A robot's forearm carries its own elbow drive on the front face: a 58 mm square case with a 41 mm spigot 2.1 mm long, four M4 screws on a 46 mm square that reach 8.5 mm in, a 25 x 41 x 8 bearing and a 30 x 37 x 4 shaft seal, the shaft leaving at the back. At x 210 from the elbow axis the wrist's 25 mm shaft meets the front face with six M3 threads on an 18 mm circle and a 2.5 mm dowel, and a sleeved stop pin, 8 mm thick, reaches 7 mm behind that face and swings 104° either way from the +x direction on a 21.5 mm radius. A stop plate is screwed to the back with M4 at (23.3, -12) and (-12, 23.3), cable brackets sit on the +y edge near x 60 and 190, the elbow's peak is 28 N m, and 50 are made a year.

The elbow end is the bearing housing, which saves a separate one. Its depth sets the thickness: 2 mm for the case's spigot, 8 for the bearing, 4.5 for the seal and a 1.5 mm lip make 16 mm. The spigot's last 0.1 mm stays outside, so the case's screws clamp the bearing's outer ring before the case meets the front face. All seats are bored from the front in one set-up with the wrist's recess, so both axes come out parallel.

The outline starts as the case's 58 mm square and tapers to a 54 mm round end. That end just holds the stop pin's groove, 8.6 mm wide and 7.5 deep. Its outer wall is 1.2 mm thick, but the pin strikes the groove's ends and not that wall.

Between the joints a pocket 134 x 38 mm and 12 mm deep leaves a 4 mm floor and ribs of at least 8 mm, enough for the brackets' M3 threads. At the pocket's elbow end 28 N m gives 28,000 x 28.7 / 198,600 = 4 MPa. It is milled from 6061 plate and anodised.

CAD program (FreeCAD, mm):

```python
"""Forearm."""

import FreeCAD as App
import Part
from FreeCAD import Vector
from math import acos, asin, atan2, ceil, cos, degrees, hypot, radians, sin, tan


def circle_of(diameter, count, start=0.0):
    return [polar(diameter / 2, start + k * 360 / count) for k in range(count)]


def square_of(side):
    return [(i * side / 2, k * side / 2) for i, k in ((1, 1), (-1, 1), (-1, -1), (1, -1))]


def polar(radius, angle):
    return radius * cos(radians(angle)), radius * sin(radians(angle))


X_AXIS, Z_AXIS = Vector(1, 0, 0), Vector(0, 0, 1)
PITCH = {2: 0.4, 2.5: 0.45, 3: 0.5, 4: 0.7, 5: 0.8, 6: 1.0}
CLEARANCE = {2: 2.2, 2.5: 2.9, 3: 3.4, 4: 4.5, 5: 5.5, 6: 6.6}
COUNTERBORE = {2: 4.3, 2.5: 4.8, 3: 6, 4: 8, 5: 9.5}
DRILL_POINT = 140
EDGE = 0.5  # chamfer on outer edges and at the mouths of seats
LEAD = 0.3  # chamfer on spigots and small bores
PILOT = 1.5  # depth of the recess that centres a link on an output shaft
FOREARM_L = 210
MOTOR_42 = dict(neck=7)
CUP_14 = dict(l=28.5)
ROLLER_25 = dict(od=41, b=8)
CASE_SPIGOT = 2
SEAL_SEAT = 4.5
SEAL_LIP = 1.5
CUP_Z = 1
ELBOW = dict(cup=CUP_14, motor=MOTOR_42, bearing=ROLLER_25, shaft=30, seal=37,
             side=58, corner=6, bolt=(4, 45), bolts=square_of(46), bolt_sink=0)
WRIST = dict(shaft=25, out=(3, 12, 7.5), out_pcd=18, dowel=(2.5, 8))
ELBOW["bearing_z"] = -CASE_SPIGOT - ELBOW["bearing"]["b"]
ELBOW["t"] = SEAL_LIP + SEAL_SEAT - ELBOW["bearing_z"]  # thickness of the carrying link
ELBOW["motor_z"] = CUP_Z + ELBOW["cup"]["l"] + ELBOW["motor"]["neck"]  # the wave generator's hub lies on the motor shaft's shoulder
WRIST["out_holes"], WRIST["dowel_spot"] = circle_of(WRIST["out_pcd"], 6), polar(WRIST["out_pcd"] / 2, 30)
ELBOW["bolt_in"] = ELBOW["bolt"][1] - ELBOW["motor_z"] + ELBOW["bolt_sink"]
FOREARM_END_D = 54
FORE_POCKET = dict(start=46, end=180, w=38, depth=12, r=7)
FOREARM_CORNER = ELBOW["side"] / 2 - ELBOW["corner"]
FOREARM_TAPER = degrees(atan2(FOREARM_CORNER, FOREARM_L - FOREARM_CORNER) + acos((FOREARM_END_D / 2 - ELBOW["corner"]) / hypot(FOREARM_L - FOREARM_CORNER, FOREARM_CORNER))) - 90
WRIST_SWING = 100
OVERTRAVEL = 4
STOP_PLATE = dict(grip=5, screws=[(-25, 8), (25, 8)], turn=-45)
WRIST_STOP = dict(r=21.5, sleeve=8, groove=8.6, depth=7.5)
WRIST_STOP_END = WRIST_SWING + OVERTRAVEL - degrees(asin((WRIST_STOP["groove"] - WRIST_STOP["sleeve"]) / 2 / WRIST_STOP["r"]))
SHEET = 2.28
BRACKET_HOLES = (9, 16)
FORE_BRACKETS = (48, 179)
BRACKET_SCREW_IN = 6 - SHEET


def top(z, x=0.0, y=0.0):
    """A face that looks up; holes go down from it."""
    return App.Placement(Vector(x, y, z), App.Rotation())


def underside(z, spots):
    """Places on a face that looks down."""
    return [App.Placement(Vector(x, y, z), App.Rotation(X_AXIS, 180)) for x, y in spots]


def placed(tools, places):
    """Copies of the tools at each of the places."""
    return [tool.transformed(place.toMatrix()) for place in places for tool in tools]


def sink(d, depth, lead=0.0):
    """A flat-bottomed bore, with a lead-in."""
    tools = [Part.makeCylinder(d / 2, depth, Vector(0, 0, -depth))]
    if lead:
        tools.append(Part.makeCone(d / 2, d / 2 + lead, lead, Vector(0, 0, -lead)))
    return tools


def drill_tip(d):
    return d / 2 / tan(radians(DRILL_POINT / 2))


def drilled(d, depth):
    tip = drill_tip(d)
    return sink(d, depth) + [Part.makeCone(0, d / 2, tip, Vector(0, 0, -depth - tip))]


def thread_depth(d, screw_in):
    return ceil(2 * (screw_in + 1.5 * PITCH[d])) / 2


def tapped(d, screw_in):
    """A blind thread for a screw that goes in so far."""
    depth = thread_depth(d, screw_in)
    return drilled(d - PITCH[d], depth + 2 * PITCH[d]) + sink(d, depth)


def reamed(d, pin_in):
    """A blind dowel hole for a pin that goes in so far."""
    return drilled(round(d - 0.2, 1), pin_in + 1.5) + sink(d, pin_in + 0.5, LEAD)


def counterbored(d, depth, through):
    return sink(CLEARANCE[d], through) + sink(COUNTERBORE[d], depth)


def bearing_seat(j):
    """In the link that carries a joint: seats of bearing and seal, and the threads of the case's screws."""
    tools = sink(j["shaft"] + 1, j["t"])
    tools += sink(j["bearing"]["od"], -j["bearing_z"], EDGE)
    tools += placed(sink(j["seal"], SEAL_SEAT, LEAD), [top(j["bearing_z"])])
    tools += placed(tapped(j["bolt"][0], j["bolt_in"]), [top(0, x, y) for x, y in j["bolts"]])
    return tools


def output_seat(j, thickness):
    """In the link that a joint turns: recess, dowel hole and counterbored screw holes."""
    tools = sink(j["shaft"], PILOT, LEAD)
    tools += placed(reamed(j["dowel"][0], j["dowel"][1] / 2), [top(-PILOT, *j["dowel_spot"])])
    tools += placed(counterbored(j["out"][0], thickness - PILOT - j["out"][2], thickness), underside(-thickness, j["out_holes"]))
    return tools


def arc(x, y, radius, start, end):
    return Part.makeCircle(radius, Vector(x, y, 0), Z_AXIS, start, end)


def outline(arcs):
    """A face bounded by counterclockwise arcs and the straight lines that join them."""
    edges = []
    for k, edge in enumerate(arcs):
        following = arcs[(k + 1) % len(arcs)]
        edges.append(edge)
        edges.append(Part.makeLine(edge.valueAt(edge.LastParameter), following.valueAt(following.FirstParameter)))
    return Part.Face(Part.Wire(edges))


def link_pocket(p):
    r = p["r"]
    x1, x2, y = p["start"] + r, p["end"] - r, p["w"] / 2 - r
    return outline([arc(x2, y, r, 0, 90), arc(x1, y, r, 90, 180),
                    arc(x1, -y, r, 180, 270), arc(x2, -y, r, 270, 360)])


def fore_bracket_place(x):
    flank = App.Placement(Vector(FOREARM_L, 0, -ELBOW["t"] / 2), App.Rotation(Z_AXIS, -FOREARM_TAPER))
    return flank * App.Placement(Vector(x - FOREARM_L, FOREARM_END_D / 2, 0), App.Rotation(X_AXIS, -90))


FORE_BRACKET_HOLES = [fore_bracket_place(x) * top(0, hole) for x in FORE_BRACKETS for hole in BRACKET_HOLES]
STOP_PLATE_PLACE = App.Placement(Vector(0, 0, -ELBOW["t"]), App.Rotation(Z_AXIS, STOP_PLATE["turn"]))
STOP_PLATE_HOLES = [STOP_PLATE_PLACE * place for place in underside(0, STOP_PLATE["screws"])]


def wrist_groove():
    r, half, a = WRIST_STOP["r"], WRIST_STOP["groove"] / 2, WRIST_STOP_END
    x, y = polar(r, a)
    return Part.Face(Part.Wire([
        arc(FOREARM_L, 0, r + half, -a, a),
        arc(FOREARM_L + x, y, half, a, a + 180),
        arc(FOREARM_L, 0, r - half, -a, a),
        arc(FOREARM_L + x, -y, half, -a - 180, -a),
    ]))


j = ELBOW
c = FOREARM_CORNER
flank_angle = 90 - FOREARM_TAPER
profile = outline([
    arc(FOREARM_L, 0, FOREARM_END_D / 2, -flank_angle, flank_angle),
    arc(c, c, j["corner"], flank_angle, 90),
    arc(-c, c, j["corner"], 90, 180),
    arc(-c, -c, j["corner"], 180, 270),
    arc(c, -c, j["corner"], 270, 360 - flank_angle),
])
arm = profile.extrude(Vector(0, 0, -j["t"]))
arm = arm.cut(link_pocket(FORE_POCKET).extrude(Vector(0, 0, -FORE_POCKET["depth"])))
rims = [e for e in arm.Edges if e.BoundBox.ZMin > -0.01 or e.BoundBox.ZMax < -j["t"] + 0.01]
arm = arm.makeChamfer(EDGE, rims)
arm = arm.cut(bearing_seat(j))
arm = arm.cut(placed(output_seat(WRIST, j["t"]), [top(0, FOREARM_L)]))
arm = arm.cut(wrist_groove().extrude(Vector(0, 0, -WRIST_STOP["depth"])))
arm = arm.cut(placed(tapped(4, 12 - STOP_PLATE["grip"]), STOP_PLATE_HOLES))
arm = arm.cut(placed(tapped(3, BRACKET_SCREW_IN), FORE_BRACKET_HOLES))

result = arm.removeSplitter()
Part.show(result)
```
